Two fore-and-aft beams carry the rotor mast of our drone, and the thin frame at their front end cannot hold them against the rotor's torque. Please design the piece that ties both beams to that frame and to two braced posts. The peak torque is 1,300 N m about the vertical.

Datum: the frame's aft face on the centreline, in the plane of the beams' undersides. That plane climbs at 10.3° going aft. The beams are centred 93.6 mm to each side, and each has M8 threads 50, 90 and 130 mm aft along the slope. The posts are 20 mm square box tubes that end underneath, 260 mm to each side and 40 mm aft. Frame and posts are weldable aluminium. Keep within 300 mm to each side and 170 mm aft, because the gearing swings behind that. We build 24 a year.

The beams stand 187.2 mm apart, so the torque pulls one forward and pushes the other aft with 1,300 / 0.187 = 6.9 kN. Three screws share that at 2.3 kN each. On a 3 mm sheet the bearing stress is 2,300 / (8 x 3) = 96 MPa, which 6061-T6 takes, and the alloy welds to the frame and posts.

All the load lies in the sheet's own plane, so a flat laser-cut plate is enough and needs no folds. It is 550 mm wide, which leaves 5 mm outside each post for the weld. The sides are 85 mm deep, and the plate narrows to 220 mm at 155 mm aft, just behind the last screws.

The posts react with 1,300 / 0.52 = 2.5 kN each. Bending across the plate at the 45 mm side holes is then only about 29 MPa, so those holes and a 70 mm one in the middle save weight cheaply. The screw holes are 9 mm.

The part in CadQuery (millimetres):

```python
"""Torque plate. y runs aft along the slope from the frame's aft face, and z points up to the beams. z = 0 is the middle of the sheet, 1.5 mm below the beams' undersides."""

import cadquery as cq

CLEAR = {3: 3.4, 4: 4.5, 5: 5.5, 6: 6.6, 8: 9, 10: 11, 16: 16.5}
TORQUE_PLATE, TORQUE_PLATE_T, TORQUE_BOLTS = [(275, 0), (275, 85), (110, 155)], 3, (50, 90, 130)  # half outline and bolts, aft from the front main frame
BEAM_X = 93.6

TORQUE_SCREWS = [(side * BEAM_X, y) for side in (1, -1) for y in TORQUE_BOLTS]

result = (
    cq.Workplane("XY")
    .polyline(TORQUE_PLATE + [(-x, y) for x, y in TORQUE_PLATE[::-1]])
    .close()
    .extrude(TORQUE_PLATE_T / 2, both=True)
    .edges("|Z")
    .fillet(5)
    .faces(">Z")
    .workplane(origin=(0, 0, 0))
    .pushPoints(TORQUE_SCREWS)
    .hole(CLEAR[8])
    .pushPoints([(0, 78)])
    .hole(70)
    .pushPoints([(side * 180, 55) for side in (1, -1)])
    .hole(45)
)
```
